One of two fingers in a small robot gripper, it hangs on a crank and a pair of links, all 25 mm long, and must stay parallel to its partner from shut to 45 mm open. With the links' pin as origin, x toward the tip and z up, that pin is 5.4 mm across and passes from z = 11.6 to 15 between the lower and upper link; the crank's eye, bored 5.6 mm, lies at (-17, 6.5) from z = 15 to 18. A soft pad, 26 x 10 x 2 mm, has to end up with its gripping face at y = -7.5 from x = 5 to 31, and the hardest push on it is 38 N, when this finger alone is blocked with the jaws wide open; 60,000 a year.

Crank and links are equally long, so the finger stays parallel as long as its two joints are spaced like the fixed pivots. That puts the eye at the origin and the heel at (-17, 6.5), joined by a flat 3 mm spine that just fits between the links.

The eye is bored 5.6 mm. At the heel the finger brings its own pin, a 5.4 mm sleeve that rises through the crank's eye, with a boss below it that gives an 11 mm screw its full length of thread.

The pad's seat is a plate 26 x 10 mm and 1.6 mm thick at y = -5.5. Seven ribs back it and taper toward the tip.

The weakest section is just behind the eye, where the band to the heel is 6 mm wide and 3 mm thick, or 18 mm³. The finger moves parallel, so the 38 N can come at the pad's tip as well, 31 mm from the pin. That makes 1178 N mm at the pin, falling to nothing at the heel, 18.2 mm away; 2.8 mm behind the pin 997 N mm are left, or 55 MPa. With the push at the pad's middle it is 32 MPa. ABS yields at 40 MPa or so, so a finger moulded in it bends for good when it is blocked at its tip. This one is therefore of nylon with 30% glass fibre, which bears about 100 MPa even when moist, 1.8 times the worst stress. The glass is abrasive, so the mould's cavities are of hardened steel and both pivots get plastic-safe grease. The piece is injection moulded and parted through the middle of the spine, so plate and ribs draw equally both ways.

The model, in CadQuery:

```python
"""Left finger, moulded in nylon with 30% glass fibre."""

import math
import cadquery as cq

DRAFT, LEAD_IN = 0.6, 0.3
THIN = 1.6
PIVOT_PILOT = 2.4
PLAY = 0.2
CRANK_PIVOT = (-42, 12.5)
LINK_PIVOT = (-59, 6)
FINGER_Z, FINGER_T, LINK_Z, JAW_T = 11.8, 3, 15, 3
EYE_D = 8.2
SLEEVE_D = 5.4
JAW_START = 5
JAW_END = 31
JAW_H = 10
PAD_FACE = 7.5
PAD_T = 2
JAW_RIB_XS, PIVOT_BOSS, PIVOT_COLLAR = [6.5 + 3.3 * k for k in range(7)], 6.1, 7.4
FINGER_HEEL = (LINK_PIVOT[0] - CRANK_PIVOT[0], CRANK_PIVOT[1] - LINK_PIVOT[1])
FINGER_MID = FINGER_Z + FINGER_T / 2
ORIGIN = (0, 0)


def bar(x0, x1, y0, y1, height):
    """A drafted block that rises from the finger's middle plane."""
    return (
        cq.Workplane("XY", origin=((x0 + x1) / 2, (y0 + y1) / 2, FINGER_MID))
        .rect(x1 - x0, y1 - y0)
        .extrude(height, taper=DRAFT)
    )


def spin(profile, place):
    """Revolves an (r, z) profile about z, at a place."""
    return (
        cq.Workplane("XZ", origin=(*place, 0))
        .polyline(profile)
        .close()
        .revolve(360, (0, 0, 0), (0, 1, 0))
    )


def post(d, z0, z1, place, lead=0):
    """A round boss, d across at its foot z0, with a lead-in at its tip."""
    way, r = math.copysign(1, z1 - z0), d / 2 - abs(z1 - z0) * math.tan(math.radians(DRAFT))
    tip = [(r, z1 - way * lead), (r - lead, z1)] if lead else [(r, z1)]
    return spin([(0, z0), (d / 2, z0), *tip, (0, z1)], place)


def bore(d, z0, z1, place, lead, draft=0):
    """A hole, d across at its mouth z0, with a lead-in there."""
    way, r = math.copysign(1, z1 - z0), d / 2 - abs(z1 - z0) * math.tan(math.radians(draft))
    return spin([(0, z0), (d / 2 + lead, z0), (d / 2, z0 + way * lead), (r, z1), (0, z1)], place)


def pilot(d, z0, z1, place):
    """A cored hole for a tapping screw, d across at half its depth."""
    return bore(d + abs(z1 - z0) * math.tan(math.radians(DRAFT)), z0, z1, place, lead=0.2, draft=DRAFT)


def back(x):
    """The height of the finger's back at x."""
    return 3.6 - 5.2 * x / JAW_END


def strap_plane(z):
    """A plane at height z with its x axis from the link pin to the heel."""
    return cq.Plane(origin=(0, 0, z), xDir=(*FINGER_HEEL, 0), normal=(0, 0, 1))


def make_finger():
    """A finger about its link pin, pointing to +x; its back is toward +y."""
    face, low, high = PAD_T - PAD_FACE, FINGER_Z, FINGER_Z + FINGER_T
    reach = math.hypot(*FINGER_HEEL)

    eyes = (
        cq.Workplane("XY", origin=(0, 0, FINGER_MID))
        .pushPoints([ORIGIN, FINGER_HEEL])
        .circle(EYE_D / 2)
        .extrude(FINGER_T / 2, taper=DRAFT)
    )
    strap = (
        cq.Workplane(strap_plane(FINGER_MID))
        .center(reach / 2, 0)
        .rect(reach, 6)
        .extrude(FINGER_T / 2, taper=DRAFT)
    )
    spine = (
        cq.Workplane("XY", origin=(0, 0, FINGER_MID))
        .polyline([
            (0, -3),
            (JAW_START, face + 1),
            (JAW_END - 0.2, face + 1),
            (JAW_END - 1.5, back(JAW_END - 1.5)),
            (0, back(0)),
        ])
        .close()
        .extrude(FINGER_T / 2, taper=DRAFT)
    )
    pad = bar(JAW_START, JAW_END, face, face + THIN, JAW_H / 2)

    half = eyes.union(strap).union(spine).union(pad)
    for x in JAW_RIB_XS:
        rib = bar(x - 0.75, x + 0.75, face + 1, back(x) - 0.3, JAW_H / 2 - 0.3)
        half = half.union(rib.faces(">Z").edges(">Y").chamfer(1.4))
    body = half.mirror("XY", (0, 0, FINGER_MID), union=True)

    pocket = (
        cq.Workplane(strap_plane(high))
        .center(reach / 2, 0)
        .rect(reach * 0.3, 3.2)
        .extrude(-0.6)
    )
    return body.cut(pocket).cut(bore(SLEEVE_D + PLAY, low, high, ORIGIN, lead=LEAD_IN))


def make_left_finger():
    heel = FINGER_HEEL
    top = LINK_Z + JAW_T + PLAY
    return (
        make_finger()
        .union(post(SLEEVE_D, FINGER_Z + FINGER_T, top, heel, lead=LEAD_IN))
        # A stepped boss that takes the tip of a jaw's pivot screw.
        .union(post(PIVOT_COLLAR, FINGER_Z, FINGER_Z - 3, heel))
        .union(post(PIVOT_BOSS, FINGER_Z, 3.5, heel, lead=0.5))
        .cut(pilot(PIVOT_PILOT, top, 5, heel))
    )


result = make_left_finger()
```
